The floor of a palletizing robot's turret joins a reducer below to two upright cheeks. From the turning axis, the reducer offers a face 246 across with a 130 mm spigot 5 high, twelve M12 on a 166 circle, the first 15° from x, and a hole for a 12 mm dowel at x 83; cables rise through its middle. The cheeks are 25 thick and 350 long, 290 apart inside, each with six M10 at y ±35, ±115, ±155 and two 12 mm dowels at ±75. End walls 20 thick take four M8 each, at x ±45 and ±115, y ±164. A stop dog 45 wide hangs below on two M12 at x ±11, y 143. A fixed post ends 8 mm under the floor at radius 162. To zero the axis, an 8 mm gauge pin goes through the floor at x -110, y 110 into the fixed flange below. An emergency stop tilts the joint with 7,000 N m. Build 120 yearly.

Flatness and squareness matter most here, because the cheeks carry the arm's drives. The floor is laser-cut from 25 mm S355, 340 × 350, and only its seats are milled. Two rebates 1 mm deep take the cheeks. The plate then lies on those rebates while the reducer's seat is faced 2 deep and its spigot bore cut, so the two sides come out parallel.

The cheek screws sweep right over the post, where a 10 mm head would hit it. All heads of cheek and wall screws are therefore sunk, the M10 by 11 mm, which leaves 13 of plate under them.

The dog sits in a groove 4 mm deep, whose sides take its blow instead of the screws. The tilt pulls 4 × 7,000/(12 × 0.166) = 14 kN on the worst M12. Three small drain holes, a hole for a gauge pin and an earth thread complete it.

CAD program (FreeCAD, mm):

```python
"""Turret floor."""

import math
import FreeCAD as App
import Part
from FreeCAD import Vector

LEAD = 0.8                                       # lead-in chamfer
BREAK = 0.3                                      # chamfer on the cut edges that a hand meets
SPOT, SKIM = 2, 1                                # depths to which seats are faced in plate
DOWEL_D = 12
ZERO_D = 8
CLEAR = {3: 3.4, 4: 4.5, 5: 5.5, 6: 6.6, 8: 9, 10: 11, 12: 13.5, 16: 17.5}
SINK = {5: 10, 6: 11, 8: 15, 10: 18, 12: 20}     # counterbores


def polar(r, angle):
    return r * math.cos(math.radians(angle)), r * math.sin(math.radians(angle))


def circle_of(d, count, start=0):
    return [polar(d / 2, start + 360 * k / count) for k in range(count)]


def mirrored(*points):
    return [(sx * x, sy * y) for x, y in points for sx in (1, -1)[:2 if x else 1] for sy in (1, -1)[:2 if y else 1]]


TURRET_EARTH = (120, 15)
ZERO_1_AT = (-110, 110)
RING_D = 250
OUTPUT_1_DOWEL = (83, 0)
OUTPUT_1_BOLTS = circle_of(166, 12, 15)
OUTPUT_1_SPIGOT = 130
DOG, DOG_Y, DOG_SEAT, DOG_BOLTS = (45, 40, 35), 150, 4, mirrored((11, 0))
DOG_BOLTS_Y = 143
TURRET_W = 340
TURRET_L = 350
TURRET_T = 25
CHEEK_IN = TURRET_W / 2 - TURRET_T
CHEEK_X = CHEEK_IN + TURRET_T / 2
CHEEK_BOLTS = mirrored((CHEEK_X, 35), (CHEEK_X, 115), (CHEEK_X, 155))    # 6 x 35 kN keep a cheek shut up to 12,000 N m; a stop on the brake asks 5,000
CHEEK_DOWELS, WALL_BOLT_Y, WALL_BOLTS_X = mirrored((CHEEK_X, 75)), 164, (-115, -45, 45, 115)
WALL_BOLTS = [(x, s * WALL_BOLT_Y) for s in (1, -1) for x in WALL_BOLTS_X]
SUNK = {8: 9, 10: 11}                            # depth of the counterbores for flush heads
FLOOR_DRAINS, FLOOR_DRAIN_D = [(110, -110), (-110, -110), (80, 130)], 9


def holes(points, d, depth=None):
    """Holes through the floor, or to a depth from its underside."""
    if depth:
        return [Part.makeCylinder(d / 2, depth, Vector(x, y, 0)) for x, y in points]
    return [Part.makeCylinder(d / 2, TURRET_T + 2, Vector(x, y, -1)) for x, y in points]


def tapped(points, m):
    return holes(points, m)


def seats(points, d, z):
    """Fitting holes with a lead-in."""
    return holes(points, d) + [Part.makeCone(d / 2 + LEAD, d / 2, LEAD, Vector(x, y, z)) for x, y in points]


def counterbored(points, m, depth):
    return holes(points, CLEAR[m]) + holes(points, SINK[m], depth)


CENTRE = [(0, 0)]
DOG_GROOVE = Part.makeBox(DOG[0] + 0.2, TURRET_L - (DOG_Y - 30), DOG_SEAT, Vector(-(DOG[0] + 0.2) / 2, DOG_Y - 30, 0))
DOG_GROOVE = DOG_GROOVE.makeFillet(9, [e for e in DOG_GROOVE.Edges
                                       if abs(e.CenterOfMass.z - DOG_SEAT / 2) < 0.01
                                       and abs(e.CenterOfMass.y - (DOG_Y - 30)) < 0.01])
DOG_HOLES = [(x, DOG_BOLTS_Y) for x, _ in DOG_BOLTS]

floor = Part.makeBox(TURRET_W, TURRET_L, TURRET_T, Vector(-TURRET_W / 2, -TURRET_L / 2, 0))
floor = floor.makeFillet(3, [e for e in floor.Edges if abs(e.CenterOfMass.z - TURRET_T / 2) < 0.01])
floor = floor.makeChamfer(BREAK, [e for e in floor.Edges if abs(e.CenterOfMass.z - TURRET_T / 2) > 1])

floor = floor.cut(holes(CENTRE, RING_D, SPOT))
floor = floor.cut(seats(CENTRE, OUTPUT_1_SPIGOT, SPOT))
floor = floor.cut(holes(OUTPUT_1_BOLTS, CLEAR[12]))
floor = floor.cut([Part.makeBox(TURRET_T, TURRET_L, SKIM, Vector(x - TURRET_T / 2, -TURRET_L / 2, TURRET_T - SKIM))
                   for x, _ in mirrored((CHEEK_X, 0))])    # rebates for the cheeks
floor = floor.cut(DOG_GROOVE)
floor = floor.cut(holes(DOG_HOLES, CLEAR[12]))
floor = floor.cut(counterbored(CHEEK_BOLTS, 10, SUNK[10]))
floor = floor.cut(counterbored(WALL_BOLTS, 8, SUNK[8]))
floor = floor.cut(holes([OUTPUT_1_DOWEL, *CHEEK_DOWELS], DOWEL_D))
floor = floor.cut(holes([ZERO_1_AT], ZERO_D))
floor = floor.cut(holes(FLOOR_DRAINS, FLOOR_DRAIN_D))
floor = floor.cut(tapped([TURRET_EARTH], 6))

result = floor.removeSplitter()
Part.show(result)
```
